- Carries one motor phase from a cable plug straight to a circuit board inside the frame.
- Datum: the frame's outer surface, z = 0, outward positive, with the contact on the z axis.
- Plug: takes a 1 mm round contact, straight from z = 3.2 up to its tip at z = 6.5; mated by hand.
- Board: stands upright inside the frame. Its solder face is 3.8 mm behind the contact's axis, and the pads run from about z = -4 to -7.
- The pin is moulded into a plastic floor between z = 0.3 and 3.2; around the tail the plastic runs on down to z = -2.6. It must not turn, or move when the plug is pushed or pulled.
- Current: 4.6 A continuous, 19.5 A at the crest for short peaks.
- Three per motor: 150,000 yearly.

The plug fixes a 1 mm round contact, so the whole pin is 1 mm C260 brass wire, cut and bent, with no joint between plug and board. At 4.6 A it carries 5.9 A/mm². Gold plating keeps the contact resistance low.

- Two right-angle bends step the wire back by 4.35 mm: 3.8 mm to the board's face, half the wire, and 0.05 mm for solder.
- The step runs at z = 1.6, inside the plastic floor. It anchors the pin against plugging forces and stops it turning, which a straight wire would not do.
- The bend radius is 1.4 mm on the centreline. The upper bend then ends at z = 3.0, just below the floor's surface, so the exposed contact is straight.
- The tail reaches z = -7.2, the full length of the pad.
- Both ends are chamfered 0.25 mm to lead into plug and mould.

The part in CadQuery (millimetres):

```python
"""Power pin."""

import cadquery as cq

RING_BOARD_Z = 64.6
RING_BOARD_T = 1.2
RING_BOARD_REAR = RING_BOARD_Z + RING_BOARD_T
POWER_Z = 62.6
POWER_PIN_Y = 0.6
POWER_PIN_D = 1
POWER_PIN_TOP = 6.5
CRANK_H, CRANK_R, TAIL_DROP, SOLDER_GAP = 1.6, 1.4, 7.2, 0.05  # each pin is cranked inside the moulding, and its tail lies on a pad of the connection board
CRANK = POWER_PIN_Y + RING_BOARD_REAR + SOLDER_GAP + POWER_PIN_D / 2 - POWER_Z
top = POWER_PIN_TOP

path = (
    cq.Workplane("YZ")
    .moveTo(0, top)
    .lineTo(0, CRANK_H + CRANK_R)
    .tangentArcPoint((-CRANK_R, CRANK_H), relative=False)
    .lineTo(-CRANK + CRANK_R, CRANK_H)
    .tangentArcPoint((-CRANK, CRANK_H - CRANK_R), relative=False)
    .lineTo(-CRANK, -TAIL_DROP)
)

pin = (
    cq.Workplane("XY", origin=(0, 0, top))
    .circle(POWER_PIN_D / 2)
    .sweep(path)
    .faces("|Z")
    .edges()
    .chamfer(POWER_PIN_D / 4)
)

result = pin
```
